- A partition in a turning litter drum. It holds 5.1 kg of clean litter on its outer side while clumps up to 60 mm slide over its inner side to a port.
- Datum: drum centre, X right, Y toward the entrance, Z up; angles from +X toward +Z. The drum turns its right side down, 220° to dump.
- Room: inside a radius of 236.7 mm at y = 0, between end walls at y = ±195. Keep the plate outside the entrance's 122.5 mm radius.
- Port: upper edge at 119°, 228 mm wide.
- Sieve: hinges at x = 141, z = 62 on 7 mm pins, 14 mm long, rooted at y = -170 and 176. It is 2.4 mm thick and 383 mm wide where it meets its stop, which it needs when it points to -81°. A claw pulls it with 30 N, at worst 166 mm from the hinge.
- End walls: screws at radius 132.5, 12°, 50°, 72° and 108°.
- Cover: screws at x = -96, z = 205, y = ±37 and x = -89, z = 202, y = ±112; rib at 115°.
- 30,000 a year.

The wall has to stay out of the cat's way and still be steep at dump. Two flats, 150 mm from the axis, face 35° and 70°. After 220° of turn the second slopes 60°. A 20 mm radius joins them.

I mould it in ABS, 2.2 mm thick, drawn square to the second flat, with a slide at each end for pins and bosses. Side walls 40 mm high start at the end walls and close in to about 222 mm at the foot, so clumps meet the port and not its edges.

Fingers 3 mm thick, reaching 64 mm from the hinge, stop the open sieve. They taper toward the end walls, so the sieve's edge bears on them only up to 56 mm from the hinge. The pins are moulded on and cored hollow. A claw at the sieve's free edge levers it over the fingers there, so the pins take 30 × (166 - 56) / 56 = 59 N. All of it at one pin's tip, 14 mm out, gives about 26 MPa.

Most end bosses lie away from the plate, so they stand on webs that widen to 26 mm at the foot. A rib 12 mm high stiffens the free edge.

The part in CadQuery (millimetres):

```python
"""Pocket wall. Two flats that hold the clean litter back, while the clumps slide over them between two side walls to the port."""

from math import cos, radians, sin, tan
import cadquery as cq

DRUM_R = 239
DRUM_ARCS = ((950, 5), (260, 22), (62, 88))  # the end walls run on as 2 degree cones, for draft
END_Y = 197  # outside of the end wall, 140 from the axis
WALL = 2.3
THIN = 2.2  # wall of the pieces inside
RIB = 1.4
DRAFT = 0.6
FAR = 260  # beyond the drum
PILOT = 2.3
BOSS_D = 6.4
TIE_R = 132.5  # circle of the screws through the end walls
POCKET_D = 150  # from the axis, well outside the entrance
POCKET_ANGLES = (35, 70)  # the ways its two flats face
POCKET_END = -174  # the foot of the chute, along the second flat
POCKET_TIES, COVER_TIES = (12, 108), (50, 72)  # screws through the shell alone, and through cover and shell
WEB_TIES, WEB_Y, WEB_W = POCKET_TIES[1:] + COVER_TIES, 185, 26  # the bosses that stand on webs, and these webs' place and foot
TIE_DEPTHS = (14, 9)  # holes in the boss beside the hinge, and in those on webs
SPRUE_D = 4.5
POCKET_RIB_Y, POCKET_RIB_H = 184, 12  # along its free edge
CHUTE_H, CHUTE_T, CHUTE_Y = 40, 1.4, (193, 178.5, 112)  # side walls of the chute: height, top, and y at finger, hinge and foot
STRUTS, STRUT_BOSS_H = ((-160, 37), (-153, 112)), 7.5  # screws through the cover into the second flat: place along it, and y
HINGE_OUT, KNUCKLE_R, KNUCKLE_L = 30, 5.5, 14
LUG_Y = {-1: 170, 1: 176}  # the knuckles are unequal, so that the sieve fits one way only
KNUCKLE_LEAD = 1.5
FINGER = (9, 64)
FINGER_T = 3
PIN_D = 7
PIN_CORE = 3.4
SIEVE_SHUT, SIEVE_SWING = -61, 20  # the way the sieve points when shut, and how far it opens; it hangs 50 above the full bed
SIEVE_T = 2.4
ENDS = (-1, 1)  # gear, entrance


def polar(r, angle):
    return r * cos(radians(angle)), r * sin(radians(angle))


def facing(angle, origin=(0, 0, 0)):
    """A plane whose normal points at this angle round the axis; its y is the drum's."""
    x, z = polar(1, angle)
    return cq.Plane(origin, (z, 0, -x), (x, 0, z))


def along_y(x, y, z, way):
    """A place whose z points along the drum's y, or against it."""
    return cq.Location(cq.Plane((x, y, z), (1, 0, 0), (0, way, 0)))


def axial(r, angle, y, end):
    """A place on a circle round the axis, y from the middle, with z outward at that end: -1 gear, 1 entrance."""
    x, z = polar(r, angle)
    return along_y(x, end * y, z, end)


def strut_places(height):
    """The places of the screws between cover and pocket wall, at this height over the wall's pocket side, with z outward."""
    flat_place = cq.Location(facing(POCKET_ANGLES[1]))
    return [flat_place * cq.Location((x, end * y, POCKET_D + THIN + height)) for x, y in STRUTS for end in ENDS]


def profile(radius, arcs, inset):
    """Points (y, r) on a run of tangent arcs, from the crown to the start of the end wall."""
    y, r, start, points = 0, radius - inset, 0, [(0, radius - inset)]
    for size, end in arcs:
        size -= inset
        for slope in [start + (end - start) * k / 6 for k in range(1, 7)]:
            points.append((y + polar(size, slope)[1] - polar(size, start)[1], r + polar(size, slope)[0] - polar(size, start)[0]))
        (y, r), start = points[-1], end
    return points


def end_wall(r, inset=0):
    """How far from the middle the drum's conical end lies at this radius."""
    y, corner = profile(DRUM_R, DRUM_ARCS, inset)[-1]
    return y + (corner - r) / tan(radians(DRUM_ARCS[-1][1]))


HINGE = facing(POCKET_ANGLES[0]).toWorldCoords((HINGE_OUT, 0, POCKET_D + THIN / 2))
SIEVE_OPEN_PLANE = facing(SIEVE_SHUT - SIEVE_SWING + 90, HINGE)


def barrel(inset=0):
    """The drum's solid body, so far inside its skin."""
    points = profile(DRUM_R, DRUM_ARCS, inset)
    tip = end_wall(0, inset)
    along, down = polar(1, DRUM_ARCS[-1][1])
    skin = [(-y, r) for y, r in points[:0:-1]] + points
    return (
        cq.Workplane(cq.Plane((0, 0, 0), (0, 1, 0), (-1, 0, 0)))
        .moveTo(*skin[0])
        .spline(skin[1:], tangents=[(along, down), (along, -down)], scale=False, includeCurrent=True)
        .lineTo(tip, 0)
        .lineTo(-tip, 0)
        .close()
        .revolve(360, (0, 0, 0), (1, 0, 0))
    )


def peg(d, length, draft=DRAFT):
    """A round boss or core pin that is d across on z = 0 and widens down to -length; a negative draft narrows it."""
    return cq.Solid.makeCone(d / 2 + length * tan(radians(draft)), d / 2, length, cq.Vector(0, 0, -length))


def pilot_hole(depth):
    """The cored hole for a thread-forming screw, down from z = 0, with its lead-in."""
    lead_in = cq.Solid.makeCone(PILOT / 2 - 0.1, PILOT / 2 + 0.4, 0.5, cq.Vector(0, 0, -0.5))
    return peg(PILOT, depth, -DRAFT).fuse(lead_in).clean()


def chute_stations():
    """The run of the chute's side walls in the second flat's frame: place along it, y, and the heights of root and top."""
    second = facing(POCKET_ANGLES[1])
    tip = second.toLocalCoords(SIEVE_OPEN_PLANE.toWorldCoords((FINGER[1] - 1, 0, -SIEVE_T / 2 - 1)))
    hinge = second.toLocalCoords(HINGE)
    bend = POCKET_D * tan(radians(POCKET_ANGLES[1] - POCKET_ANGLES[0]) / 2)
    y = lambda x: CHUTE_Y[2] + (CHUTE_Y[1] - CHUTE_Y[2]) * (x - POCKET_END) / (hinge.x - POCKET_END)
    root, top, last = POCKET_D + 0.5, POCKET_D - CHUTE_H, POCKET_END - CHUTE_H * 0.6
    return [(tip.x, CHUTE_Y[0], tip.z, tip.z - 2), (hinge.x, CHUTE_Y[1], hinge.z, hinge.z - CHUTE_H - 4), (bend, y(bend), root, top),
            (POCKET_END + 1, y(POCKET_END + 1), root, top), (last, y(last), top + 4, top)]


def flat(plane, x, z):
    p = plane.toWorldCoords((x, 0, z))
    return p.x, p.z


def stop(x, z):
    return flat(SIEVE_OPEN_PLANE, x, z)


first, second = (facing(a) for a in POCKET_ANGLES)
middle, bend = sum(POCKET_ANGLES) / 2, (POCKET_ANGLES[1] - POCKET_ANGLES[0]) / 2
edge, top, under = HINGE_OUT - KNUCKLE_R - 1, POCKET_D + THIN, -SIEVE_T / 2
stations = chute_stations()
slant = tan(radians(DRAFT))

# The edge by the sieve is bevelled, so that no clump catches on it
inside, outside = (polar(d / cos(radians(bend)), middle) for d in (POCKET_D, top))
wall = (
    cq.Workplane("XZ", origin=(0, FAR, 0))
    .polyline([flat(first, edge - 4, POCKET_D), flat(first, edge, top - 1), flat(first, edge, top), outside,
               flat(second, POCKET_END + 0.1, top), flat(second, POCKET_END, POCKET_D), inside])
    .close()
    .extrude(2 * FAR)
    .edges(cq.selectors.NearestToPointSelector((inside[0], 0, inside[1])))
    .fillet(20)
    .edges(cq.selectors.NearestToPointSelector((outside[0], 0, outside[1])))
    .fillet(20 + THIN)
)

# A drafted rib along the free edge
rib_top = first.toWorldCoords((edge - 4, 0, top)) + second.zDir * POCKET_RIB_H
rib_h = POCKET_RIB_H + 1
wall = wall.union(
    cq.Workplane(facing(POCKET_ANGLES[1], rib_top))
    .rect(RIB + 0.2, 2 * POCKET_RIB_Y)
    .workplane(offset=-rib_h)
    .rect(RIB + 0.2 + 2 * rib_h * slant, 2 * POCKET_RIB_Y + 2 * rib_h * slant)
    .loft(ruled=True)
)

for end in ENDS:
    # Side wall of the chute: it starts at the end wall and keeps the clumps from the entrance
    sections = []
    for x, y, root, tip in stations:
        foot = CHUTE_T / 2 + (root - tip) * slant
        corners = [(x, end * y - foot, root), (x, end * y + foot, root), (x, end * y + CHUTE_T / 2, tip), (x, end * y - CHUTE_T / 2, tip)]
        sections.append(cq.Wire.makePolygon([second.toWorldCoords(p) for p in corners], close=True))
    wall = wall.union(cq.Solid.makeLoft(sections, True))

    # Behind it, the finger on which the open sieve lies, and the boss for the screw beside the hinge
    run = [(x, end * y) for x, y, *_ in stations[:3]]
    behind = (
        cq.Workplane(second)
        .polyline([*run, (run[-1][0], end * FAR), (FAR, end * FAR), (FAR, run[0][1])])
        .close()
        .extrude(FAR)
    )
    finger = (
        cq.Workplane("XZ", origin=(0, end * (CHUTE_Y[1] - 5), 0))
        .polyline([flat(first, edge - 6, POCKET_D + 0.3), stop(FINGER[0] - 4, under - FINGER_T), stop(FINGER[1], under - FINGER_T),
                   stop(FINGER[1], under), stop(FINGER[0] - 6, under), flat(first, edge - 6, top - 0.3)])
        .close()
        .extrude(-end * 30)
        .union(peg(BOSS_D, END_Y - CHUTE_Y[1] + 5).moved(axial(TIE_R, POCKET_TIES[0], END_Y, end)))
        .intersect(behind)
    )
    wall = wall.union(finger)

    # Knuckle and pin
    knuckle = (
        cq.Workplane("XZ")
        .polyline([(0, KNUCKLE_L), (PIN_D / 2 - 0.6, KNUCKLE_L), (PIN_D / 2, KNUCKLE_L - 0.6), (PIN_D / 2, 0),
                   (KNUCKLE_R - KNUCKLE_LEAD, 0), (KNUCKLE_R, -KNUCKLE_LEAD),
                   (KNUCKLE_R - 30 * slant, -KNUCKLE_LEAD - 30), (0, -KNUCKLE_LEAD - 30)])
        .close()
        .revolve(360, (0, 0, 0), (0, 1, 0))
    )
    wall = wall.union(knuckle.val().moved(along_y(HINGE.x, end * LUG_Y[end], HINGE.z, -end)))

    # The other bosses for screws through the end wall stand on webs
    beyond = cq.Workplane(first).workplane(offset=POCKET_D + 0.5).rect(2 * FAR, 2 * FAR).extrude(FAR)
    for angle in WEB_TIES:
        boss = cq.Vector(*axial(TIE_R, angle, WEB_Y, end).toTuple()[0])
        height = POCKET_D + 0.5 - second.toLocalCoords(boss).z
        web = (
            cq.Workplane(facing(POCKET_ANGLES[1], boss))
            .rect(BOSS_D + 0.4, THIN)
            .workplane(offset=height)
            .rect(WEB_W, THIN + 2 * height * slant)
            .loft(ruled=True)
            .cut(beyond)
        )
        wall = wall.union(web).union(peg(BOSS_D, END_Y - WEB_Y + THIN / 2).moved(axial(TIE_R, angle, END_Y, end)))

# Bosses for the screws through the cover, and the foot of the sprue
for place in strut_places(STRUT_BOSS_H):
    wall = wall.union(peg(BOSS_D, STRUT_BOSS_H + 1).moved(place))
    wall = wall.cut(pilot_hole(STRUT_BOSS_H + 0.5).moved(place))
wall = wall.union(peg(SPRUE_D, STRUT_BOSS_H + 1, 1.5).moved(cq.Location(second) * cq.Location((0, 0, top + STRUT_BOSS_H))))

# Only the screw bosses touch the shells
gap = cq.Workplane().box(2 * FAR, 2 * FAR, 2 * FAR).cut(barrel(WALL + 0.2))
for angle in POCKET_TIES + COVER_TIES:
    for end in ENDS:
        around = cq.Solid.makeCylinder(BOSS_D / 2 + 1, 12, cq.Vector(0, 0, -6))
        gap = gap.cut(around.moved(axial(TIE_R, angle, END_Y, end)))
wall = wall.cut(gap).intersect(barrel(WALL))

for angle in POCKET_TIES + COVER_TIES:
    for end in ENDS:
        hole = pilot_hole(TIE_DEPTHS[angle in WEB_TIES])
        wall = wall.cut(hole.moved(axial(TIE_R, angle, end_wall(TIE_R, WALL) + 0.1, end)))
for end in ENDS:
    place = along_y(HINGE.x, end * END_Y, HINGE.z, end)
    wall = wall.cut(peg(PIN_CORE + 0.2, END_Y - LUG_Y[end] + KNUCKLE_L - 3, -DRAFT).moved(place))
    wall = wall.cut(peg(2 * (KNUCKLE_R - 2), END_Y - LUG_Y[end] - 3, -DRAFT).moved(place))

result = wall
```
